Around the reducer of a robot's elbow we need one piece that covers its flange, carries the end stop and gives the dust seal a face to run on.

Heights count from the housing face under the reducer, angles from the stop's middle. The fixed flange is 175 mm across and 14 thick, with twelve M6 places every 30° on a 158 mm circle. Five of them, at 60° to 300° in steps of 60°, already hold plain cap screws, heads 6 high. The body above is 140 across; the turning output is 118 across and ends at 30. A rubber V-ring, 130 outside, needs a smooth flat face at 34. It sits on the arm's neck, 110 across, which turns inside our piece. The housing's barrel is 200 across.

The steel stop's foot spans −38° to 38° between radii 72.5 and 98, stands on height 20 and uses the places at −30°, 0° and 30°. Its blade stands from 4.5° to 16.5° and is struck sideways with 15 kN, from either side. The arm's lug sweeps past above 38. At 180° a 4 mm mark, 73 from the axis, faces the arm's own mark when the joint is at zero. 600 a year.

Nearly every surface is round about one axis, so I turn it from hollow aluminium bar and mill only the pockets.

It must clamp the reducer and not the housing. The inner shoulder therefore rests on the flange at 14 mm, and the rim ends 0.4 mm short of the housing. Seven screws go through it, three under the stop and four in pockets of their own, with 6 mm of metal under each seat. Five blind pockets clear the heads already there.

The stop's foot lies in a pocket, so an end wall shares the blow with the screws. The flat part of that end wall is about 14 mm long and 9 high: 15 kN over it is some 110 MPa, under half of what 6061-T6 yields at, before friction helps. But the pocket is open outward, and a blow toward the −38° end meets its wall 54.5° out of square: 15 kN × sin 54.5° = 12 kN drives the foot outward. Its three M6 screws, class 12.9 and tightened to 17 kN each, hold some 8 kN of that by friction at 0.15. In a full blow the foot can therefore slip by the play of its holes and bend them. They do not shear, for even without friction each bears 4 kN and stands about 14, but they must be renewed after such a crash.

At the top a lip reaches in to 57 mm radius, 1 mm above the turning output, and gives the V-ring its face. The outside slopes down to the barrel's 200 mm.

The model, in OpenSCAD:

```openscad
// Elbow ring.

$fn = 96;
RING_FN = 240;
eps = 0.01;

LEAD_IN = 0.5;
SYNC_MARK = 4;  // a pair faces each other across every joint at its zero
CLEARANCE_M6 = 6.6;
HEAD_HUB_RADIUS = 67;
BARREL_RADIUS = 100;
ELBOW_STOP_INNER = 72.5;
STOP_FOOT = [-38, 38];
REDUCER_FLANGE = [175, 14, 158];  // diameter, top, screw circle
REDUCER_BODY = 140;
REDUCER_OUTPUT_TOP = 30;
DRILL_POINT = tan(20);

RING_SEAT = 20;
RING_HEIGHT = 34;
RING_BORE = 57;
FLANGE_BORE = REDUCER_FLANGE[0] / 2 + 0.2;
BODY_BORE = REDUCER_BODY / 2 + 0.5;
RING_FOOT = 0.4;

RING_SCREW_ANGLES = [90:60:270];
STOP_SCREW_ANGLES = [-30:30:30];
COVERED_SCREW_ANGLES = [60:60:300];

function polar(radius, angle) = radius * [cos(angle), sin(angle)];

module oblong(size, radius) {
    offset(r = radius) square(size - 2 * [radius, radius], center = true);
}

// A part of a ring, with round corners.
module sector(inner, outer, start, end, radius) {
    offset(r = radius) offset(delta = -radius)
        difference() {
            intersection() {
                circle(outer, $fn = RING_FN);
                polygon([[0, 0], polar(2 * outer, start), polar(2 * outer, end)]);
            }
            circle(inner, $fn = RING_FN);
        }
}

module drilled(size, depth) {
    r = size / 2;
    rotate_extrude()
        polygon([[0, 0], [0, -depth - r * DRILL_POINT], [r, -depth], [r, 0]]);
}

module elbow_ring_profile() {
    polygon([
        [FLANGE_BORE, RING_FOOT + LEAD_IN],
        [FLANGE_BORE + LEAD_IN, RING_FOOT],
        [BARREL_RADIUS - LEAD_IN, RING_FOOT],
        [BARREL_RADIUS, RING_FOOT + LEAD_IN],
        [BARREL_RADIUS, 19],
        [BARREL_RADIUS - 6, 27],
        [68, RING_HEIGHT],
        [RING_BORE + LEAD_IN, RING_HEIGHT],
        [RING_BORE, RING_HEIGHT - LEAD_IN],
        [RING_BORE, REDUCER_OUTPUT_TOP + 1],
        [BODY_BORE, REDUCER_OUTPUT_TOP + 0.5],
        [BODY_BORE, REDUCER_FLANGE[1] + LEAD_IN],
        [BODY_BORE + LEAD_IN, REDUCER_FLANGE[1]],
        [FLANGE_BORE, REDUCER_FLANGE[1]]
    ]);
}

module at_screws(angles, level) {
    for (angle = angles)
        rotate([0, 0, angle]) translate([REDUCER_FLANGE[2] / 2, 0, level]) children();
}

module screw_hole() {
    drilled(CLEARANCE_M6, RING_SEAT - REDUCER_FLANGE[1] + 1 + eps);
}

difference() {
    rotate_extrude($fn = RING_FN) elbow_ring_profile();

    // room for the covered screws
    at_screws(COVERED_SCREW_ANGLES, REDUCER_FLANGE[1] - eps)
        cylinder(h = 7 + eps, d = 12);

    // screw pockets
    for (angle = RING_SCREW_ANGLES)
        rotate([0, 0, angle]) translate([90.5, 0, RING_SEAT])
            linear_extrude(RING_HEIGHT - RING_SEAT + eps) oblong([36, 30], 7.5);

    // stop seat
    translate([0, 0, RING_SEAT])
        linear_extrude(RING_HEIGHT - RING_SEAT + eps)
            offset(r = 0.05)
                sector(ELBOW_STOP_INNER, BARREL_RADIUS + 7, STOP_FOOT[0], STOP_FOOT[1], 5.5);

    // screw holes
    at_screws(STOP_SCREW_ANGLES, RING_SEAT + eps) screw_hole();
    at_screws(RING_SCREW_ANGLES, RING_SEAT + eps) screw_hole();

    // sync mark
    translate([-HEAD_HUB_RADIUS - 6, 0, RING_HEIGHT - 0.5]) drilled(SYNC_MARK, 2.5);
}
```
